A small display board rides on the back of a glove, at the base of the thumb, and needs a support.

- Board: 34 × 24 × 1.6 mm, tilted 48 degrees about its long side so that the wearer can read it. From its centre, two 2.5 mm holes lie at (−14.2, 6.4) and (14.2, −9), with y toward the low edge.
- Screws: 2.2 × 6.5 mm, thread-forming.
- Soldered leads stick out under the board and must stay free.
- It is fixed to a layer of 2 mm neoprene.
- The thumb lifts past the board's high edge, so keep the foot back on that side.
- Room: 45 × 30 mm on the glove, 30 mm high.
- 20 a year.

Twenty a year of a hollow wedge with slanted screw bosses do not justify a mould, so it is printed in nylon powder. PA12 takes thread-forming screws and is tough enough to be knocked.

The board drops into a recess with 0.3 mm of play and lies flush with the rim. A narrow ledge carries its edge, and the space below is open for the leads. The rim round the board and the floor are 1.4 mm thick.

Two 5.5 mm bosses, up to 7 mm long, have 1.7 mm pilot holes. The screws reach 6.5 − 1.6 = 4.9 mm into them. The pilots run through, so no powder stays inside.

Eight 1.5 mm holes in the floor let it be sewn on like a button. The walls lean by 1 in 5, which sets the foot back under the high edge, to clear the thumb. The boss near that edge runs square to the board and breaks out through the leaning wall. At the full 7 mm it would end 2.9 mm past the rim, on the thumb's side, so it is cut off upright, in line with the rim's outermost edge, 10.2 mm from the origin. That leaves 5.6 mm of it along its axis, and the screw's tip ends 0.4 mm short of the cut.

The part in CadQuery (millimetres):

```python
"""Board seat. A wedge that turns the display toward the wearer; it is hollow under the board, for the leads, and its floor is sewn on like a button.
The origin lies on the glove, straight below the centre of the board's underside; z is up from the glove, and y points to the low edge."""

import math
import cadquery as cq

BOARD_L, BOARD_W, BOARD_T, BOARD_CORNER = 34, 24, 1.6, 1
BAR_AT = (2.5, 6.4)  # the display's centre on the board; one screw hole lies level with it
BOARD_HOLES = [(-14.2, BAR_AT[1]), (14.2, -9)]
BOSS_D, BOSS_L, PILOT_D = 5.5, 7, 1.7
STITCH_D, STITCH_PITCH = 1.5, (6, 7)  # holes by which the seat is sewn on
SEAT_PLAY, SEAT_LEDGE, SEAT_LEAN = 0.3, 0.7, (0, 0.2, -1)  # clear of the thumb as it lifts
BOARD_TILT = 48
SEAT_WALL = 1.4
SEAT_LOW = 2
BOARD_LIFT = SEAT_LOW + (BOARD_W / 2 + SEAT_WALL) * math.sin(math.radians(BOARD_TILT))
ON_SEAT = cq.Plane(
    origin=(0, 0, BOARD_LIFT),
    xDir=(1, 0, 0),
    normal=(0, math.sin(math.radians(BOARD_TILT)), math.cos(math.radians(BOARD_TILT))),
)
HIGH_RIM = ON_SEAT.toWorldCoords((0, -(BOARD_W / 2 + SEAT_PLAY + SEAT_WALL), -SEAT_WALL))  # the rim's outermost edge on the thumb's side


def plate(sizes, bottom, thickness):
    """A rounded plate parallel to the board."""
    length, width, corner = sizes
    outline = cq.Sketch().rect(length, width).vertices().fillet(corner)
    return cq.Workplane(ON_SEAT).workplane(offset=bottom).placeSketch(outline).extrude(thickness)


def wedge(sizes, floor):
    """From the board's top face down to a floor."""
    rim = plate(sizes, -SEAT_WALL, SEAT_WALL + BOARD_T)
    outline = rim.faces(cq.selectors.DirectionMinMaxSelector(ON_SEAT.zDir, False)).val()
    skirt = cq.Solid.extrudeLinear(outline, cq.Vector(*SEAT_LEAN) * (3 * BOARD_LIFT))
    above = cq.Workplane(origin=(0, 0, floor)).box(
        4 * BOARD_L, 4 * BOARD_L, 4 * BOARD_L, centered=(True, True, False)
    )
    return rim.union(cq.Workplane(obj=skirt)).intersect(above)


outside = wedge((BOARD_L + 2 * (SEAT_WALL + SEAT_PLAY), BOARD_W + 2 * (SEAT_WALL + SEAT_PLAY), 2.5), 0)
room = wedge((BOARD_L - 2 * SEAT_LEDGE, BOARD_W - 2 * SEAT_LEDGE, 1), SEAT_WALL)
bosses = cq.Workplane(ON_SEAT).pushPoints(BOARD_HOLES).circle(BOSS_D / 2).extrude(-BOSS_L)
# cuts the high boss off in line with the rim, clear of the thumb
thumb = (
    cq.Workplane()
    .box(BOARD_L, BOSS_L, 2 * BOSS_L, centered=(True, False, False))
    .translate((0, HIGH_RIM.y - BOSS_L, HIGH_RIM.z - 1 - 2 * BOSS_L))
)
pilots = cq.Workplane(ON_SEAT).pushPoints(BOARD_HOLES).circle(PILOT_D / 2).extrude(-BOSS_L)
stitches = cq.Workplane(origin=(0, 1, 0)).rarray(*STITCH_PITCH, 4, 2).circle(STITCH_D / 2).extrude(SEAT_WALL)
recess = plate((BOARD_L + 2 * SEAT_PLAY, BOARD_W + 2 * SEAT_PLAY, BOARD_CORNER + SEAT_PLAY), 0, BOARD_T)

seat = outside.cut(room).union(bosses).cut(thumb).cut(pilots).cut(stitches).cut(recess)
top = seat.faces(cq.selectors.DirectionMinMaxSelector(ON_SEAT.zDir)).val()
seat = seat.newObject(top.innerWires()[0].Edges()).chamfer(0.4)

result = seat
```
